Top half of a propeller hub in which two blades swing freely. Origin on the rotor axis at the top face of the lower half, mm.

The lower half is 23 x 8.5 with rounded ends. Beside its middle block it drops to a plate at z -3.7. Each blade's eye lies there at x ±7.8: 3.5 high, 3.6 bore. Two 1.4 screws come up through the plate at the same places and end at z 0.2. The lower half has 1.5 holes, 4.7 deep, at (±3, ±2.3). The shaft, 3 across, stands 1.2 above z 0.

Each blade weighs 1.3 g with its centre 42 from the axis, and the rotor reaches 5,500 rpm. The blades must fold by hand and find their line by themselves. Outdoor use. 120,000 a year, as light as possible.

Spinning, each blade pulls with 0.0013 x 0.042 x 576² = 18 N. I carry that on posts moulded onto this half, 3.32 mm across at the tip and 3.7 mm long, so they reach the lower plate and the screws clamp them there. Each post is then held at both ends. Even on one section of about 7.6 mm², beside the screw's hole, 18 N is only 2.4 MPa, so ABS is ample and moulding gives the posts for nothing extra.

The post's length leaves the 3.5 mm eye 0.2 mm of height, and its diameter leaves about 0.2 mm or more in the bore, so the blade swings freely however tight the screws are.

The cap matches the lower half's outline, is 2.8 mm high and has a 1.6 mm edge radius. A pocket 1.7 mm deep saves mass and clears the shaft's end. Two 1.4 mm pins enter the lower half's holes and line the halves up.

The part in FreeCAD (millimetres):

```python
"""Hub upper. The brief's z 0, the top face of the lower half, is at HUB_SPLIT here: z 45.4."""

import math
import FreeCAD as App
import Part
from FreeCAD import Vector

WALL = 0.9  # the thinnest that ABS fills, for a take-off mass under 250 g
DRAFT, RIB_DRAFT = 1.0, 0.6
SMALL = 1.4  # thread-forming screws
PILOT = {SMALL: 1.1}
HUB_Z = 39.5
HUB_PLATE = 2.2
HUB_GAP = 3.7
HUB_CAP = 2.8
HUB_LENGTH = 23
HUB_WIDTH = 8.5
HUB_SPLIT = HUB_Z + HUB_PLATE + HUB_GAP
BLADE_PIVOT = 7.8
BLADE_POST = 3.4


def slope(degrees):
    return math.tan(math.radians(degrees))


def outline(plan, z, inset=0.0):
    """The closed line at height z around a plan (x0, x1, y0, y1, radius), anticlockwise, moved in by inset."""
    x0, x1, y0, y1, r = plan
    x0, x1, y0, y1 = x0 + inset, x1 - inset, y0 + inset, y1 - inset
    if not r:
        corners = [(x0, y0), (x1, y0), (x1, y1), (x0, y1), (x0, y0)]
        return Part.makePolygon([Vector(x, y, z) for x, y in corners])
    r -= inset
    m = r * (1 - math.sqrt(0.5))
    bends = [
        [(x0, y0 + r), (x0 + m, y0 + m), (x0 + r, y0)],
        [(x1 - r, y0), (x1 - m, y0 + m), (x1, y0 + r)],
        [(x1, y1 - r), (x1 - m, y1 - m), (x1 - r, y1)],
        [(x0 + r, y1), (x0 + m, y1 - m), (x0, y1 - r)],
    ]
    bends = [[Vector(x, y, z) for x, y in bend] for bend in bends]
    edges = []
    for bend, following in zip(bends, bends[1:] + bends[:1]):
        edges.append(Part.Arc(*bend).toShape())
        edges.append(Part.LineSegment(bend[2], following[0]).toShape())
    return Part.Wire(edges)


def skin(plan, profile):
    """A body on that plan with that profile (z, inset)."""
    return Part.makeLoft([outline(plan, z, inset) for z, inset in profile], True, True)


def dome(plan, rim, floor, radius, draft=DRAFT):
    """A drafted cup on that plan with a rounded edge."""
    body = skin(plan, [(rim, 0), (floor, abs(floor - rim) * slope(draft))])
    return body.makeFillet(radius, [e for e in body.Edges if abs(e.CenterOfMass.z - floor) < 0.01])


def rib(plan, tip, root, draft=RIB_DRAFT):
    """A rib or pocket with that plan at its tip, growing toward its root."""
    return skin(plan, [(tip, 0), (root, -abs(root - tip) * slope(draft))])


def post(x, y, tip, root, d, draft=RIB_DRAFT, lead=0.0):
    """A boss or cored hole, d across at its tip; lead chamfers the tip or, if negative, flares the root."""
    way, grown = math.copysign(1, root - tip), d / 2 + abs(root - tip) * slope(draft)
    start = [(d / 2 - lead, tip), (d / 2, tip + way * lead)] if lead > 0 else [(d / 2, tip)]
    end = [(grown, root + way * lead), (grown - lead, root)] if lead < 0 else [(grown, root)]
    section = Part.makePolygon([Vector(x + r, y, z) for r, z in [(0, tip), *start, *end, (0, root), (0, tip)]])
    return Part.Face(section).revolve(Vector(x, y, 0), Vector(0, 0, 1), 360)


def pilot(x, y, mouth, bottom, screw):
    """The blind, drafted hole of a thread-forming screw, with its lead-in."""
    depth = abs(mouth - bottom)
    return post(x, y, bottom, mouth, PILOT[screw] - 2 * (depth - 2 * screw) * slope(RIB_DRAFT), lead=-0.2)


HUB_PLAN = (-HUB_LENGTH / 2, HUB_LENGTH / 2, -HUB_WIDTH / 2, HUB_WIDTH / 2, 3.2)
HUB_DOWELS = [(3, 2.3), (-3, -2.3)]


def make_hub_upper():
    plate = HUB_Z + HUB_PLATE
    hub = dome(HUB_PLAN, HUB_SPLIT, HUB_SPLIT + HUB_CAP, 1.6)
    hub = hub.cut(rib((-4.9, 4.9, 1.1 - HUB_WIDTH / 2, HUB_WIDTH / 2 - 1.1, 1), HUB_SPLIT + HUB_CAP - 1.1, HUB_SPLIT - 1))  # cored
    posts = [post(s * BLADE_PIVOT, 0, plate, HUB_SPLIT + 0.2, BLADE_POST - 0.08, lead=0.15) for s in (1, -1)]
    ribs = [rib((x - 0.8, x + 0.8, *sorted((0.6 * y, 1.5 * y)), 0), HUB_SPLIT, HUB_SPLIT + HUB_CAP - 1) for x, y in HUB_DOWELS]
    dowels = [post(x, y, HUB_SPLIT - 2, HUB_SPLIT + 0.2, 1.4, 0, 0.2) for x, y in HUB_DOWELS]
    hub = hub.multiFuse(posts + ribs + dowels).removeSplitter()
    for s in (1, -1):
        hub = hub.cut(pilot(s * BLADE_PIVOT, 0, plate, HUB_SPLIT + HUB_CAP - WALL, SMALL))
    return hub.removeSplitter()


result = make_hub_upper()
Part.show(result)
```
